The load backrest of a fork truck needs horizontal bars that keep cartons from sliding through towards the mast. Each runs between two upright posts whose inner faces are 620 mm apart, with the bars' middles at 600 and 757 mm above the floor; upright rods meet them on the middle line and, on the higher one, also 157 mm to each side. No opening may be wider than 150 mm, and hard braking can press a carton against a bar's middle with 500 N. Two per truck make 400 a year.

With its ends welded to the posts, a bar loaded by 500 N in the middle bends with 500 x 620 / 8 = 38,750 N mm. A round bar of 16 mm bears this with 96 MPa. One of 12 mm would reach 228 MPa, almost the yield point of S235.

The same 16 mm leaves 141 mm between the two bars, inside the limit of 150. Thicker bars would only hide more of the load from the camera and the eye.

Round stock has no edges to cut into cartons or film, and the upright rods can be welded to it at any angle. So the whole part is a saw cut at each end, 620 mm apart. It needs no holes, and it is painted with the finished backrest.

The part in build123d (millimetres):

```python
"""Backrest rail, drawn standing on one end at z = 0; on the truck it lies level, from post to post."""

from build123d import *

REST_LEG_X = 340
REST_D = 30
REST_BAR_D = 16
REST_POST_T = 15
REST_POST_X = REST_LEG_X - REST_D / 2 - REST_POST_T


def boss(places, d, height, start=0, mode=Mode.ADD):
    """Round bosses that rise along each place's z."""
    with Locations(*[at * Pos(0, 0, start) for at in places]):
        Cylinder(d / 2, height, align=(Align.CENTER, Align.CENTER, Align.MIN), mode=mode)


REST_RAIL_L = 2 * REST_POST_X
length = REST_RAIL_L

with BuildPart() as bar:
    boss([Pos()], REST_BAR_D, length)

result = bar.part
```
